Dust on a carriage's guide rods would be rolled in by its track rollers, so each rod is to be wiped and oiled just ahead of them. The rod is 12 mm across; take its centre as datum, with u pointing out from the beam. The beam's side is at u 3.25, so only the outer part of the rod is free.

The part sits in a pocket in the carriage's end plate, 16 mm high and centred on the rod. The pocket reaches out to u 33.25 with 4 mm corner radii, is 4.4 mm deep, and is closed by the carriage's flat end. Oil arrives through a 6 mm hole at u 27.25. The carriage runs at up to 0.4 m/s. Four per axis, 1,600 a year; fitters replace them.

Felt does both jobs: it catches dust and carries oil by itself from the hole at u 27.25 to the rod. At this size it is simply blanked from 5 mm sheet on a steel-rule die.

The outline fills the pocket, with the same 4 mm corners, so the rod can't push the felt back. Being 5 mm thick in a 4.4 mm pocket, it is squeezed between plate and carriage, so it can't shift as the carriage reverses and needs no fixing of its own.

Towards the rod it has a round hollow of 5 mm radius. The rod's radius is 6, so the felt is pressed on by 1 mm and has some wear in hand. It begins at u 3.75, which is 0.5 mm clear of the beam, and so wraps nearly all of the rod that stands free.

CAD program (OpenSCAD, mm):

```openscad
// Rod wiper. x, like u in the code below, runs out from the beam's middle, so the rod's centre (the brief's u 0) is at x 36.75, y 0; z runs along the rod from the felt's mid-thickness.

$fn = 96;

LEAD_IN = 0.5;
FRAME = 80;
ROD_D = 12;
ROD_Y = 36.75;
FELT_H = 16;
FELT_Y = 70;
FELT_T = 5;
FELT_R = 4;
FELT_BITE = 1;

module felt(start) {
    u = FELT_Y - FELT_R;
    hull() {
        translate([start, -FELT_H / 2])
            square([u - start, FELT_H]);
        for (v = [-1, 1] * (FELT_H / 2 - FELT_R))
            translate([u, v])
                circle(r = FELT_R);
    }
}

module wiper_section() {
    difference() {
        felt(FRAME / 2 + LEAD_IN);
        translate([ROD_Y, 0])
            circle(r = ROD_D / 2 - FELT_BITE);
    }
}

linear_extrude(height = FELT_T, center = true)
    wiper_section();
```
